A robot's gripper carries a small camera that looks the same way as the fingers. This part holds the camera beside the gripper's body; 200 a year.

Datum: the top edge of the body's flat end face, at its middle; y away from the face, z up, fingers pointing down.
- The face has two M4 threads at z = -18 and -38, and a 6 mm hole at z = -8 where the camera's lead goes in through a grommet.
- The camera weighs 160 g and measures 40 mm across, 36 mm in y and 76 mm in height, with 12 mm of lens below that. It has two M3 threads in its top, 20 mm apart across. Its middle is to lie at y = 26 and its top at z = 4.
- The arm may jerk it at 5 g.
- The camera must come off without removing the gripper.

The camera's threads are in its top and the gripper's are in an upright face, so an angle joins them with one bend. It is cut from 2 mm 5052-H32 sheet, which takes a 2 mm inside radius, then tumbled and painted.

The leg is 36 mm wide and runs down to z = -46, 8 mm past the lower screw. It repeats the 6 mm hole, so that the grommet sits in both. The shelf reaches out to y = 44, level with the camera's far side, and the camera hangs under it. Its two M3 screws go in from above and come out without touching the gripper.

Between leg and camera 6 mm remain, enough for the heads of the M4 button screws. At 5 g the camera weighs 8 N. Along the fingers, 8 x 26 / 24 mm³ is 9 MPa at the bend. Toward or away from the gripper the force acts about 40 mm below the shelf, and 8 x 40 / 24 mm³ is 13 MPa; a slanting jerk makes 16 MPa at most. The sheet yields at about 190 MPa.

The model, in OpenSCAD:

```openscad
// Camera bracket. An angle: its leg lies on the gripper's end at y = 0, the camera hangs under its shelf.

$fn = 96;
eps = 0.01;

CLEAR_M3 = 3.4;
CLEAR_M4 = 4.5;
BRACKET_T = 2;

BRACKET_SCREWS = [[0, -18], [0, -38]];  // x, z
BRACKET = [36, 46, 44];  // width, leg, shelf
CAMERA_SCREWS = [[-10, 26], [10, 26]];  // x, y

w = BRACKET[0];
leg = BRACKET[1];
reach = BRACKET[2];
t = BRACKET_T;
shelf_z = 4;  // underside of the shelf
centre_hole_d = 6;
centre_hole_z = -8;

// The area below and behind a bend of radius r, out to the ends of the leg and shelf
module bend(r, extra = 0) {
    centre = [2 * t, shelf_z - t];
    hull() {
        translate(centre) circle(r);
        polygon([
            [centre.x - r, -leg - extra],
            [reach + extra, -leg - extra],
            [reach + extra, centre.y + r]
        ]);
    }
}

module section() {
    difference() {
        bend(2 * t);
        bend(t, eps);
    }
}

module leg_hole(x, z, d) {
    translate([x, -eps, z])
        rotate([-90, 0, 0])
            cylinder(d = d, h = t + 2 * eps);
}

difference() {
    rotate([90, 0, 90])
        linear_extrude(w, center = true)
            section();

    for (p = BRACKET_SCREWS)
        leg_hole(p[0], p[1], CLEAR_M4);

    leg_hole(0, centre_hole_z, centre_hole_d);

    for (p = CAMERA_SCREWS)
        translate([p[0], p[1], shelf_z - eps])
            cylinder(d = CLEAR_M3, h = t + 2 * eps);
}
```
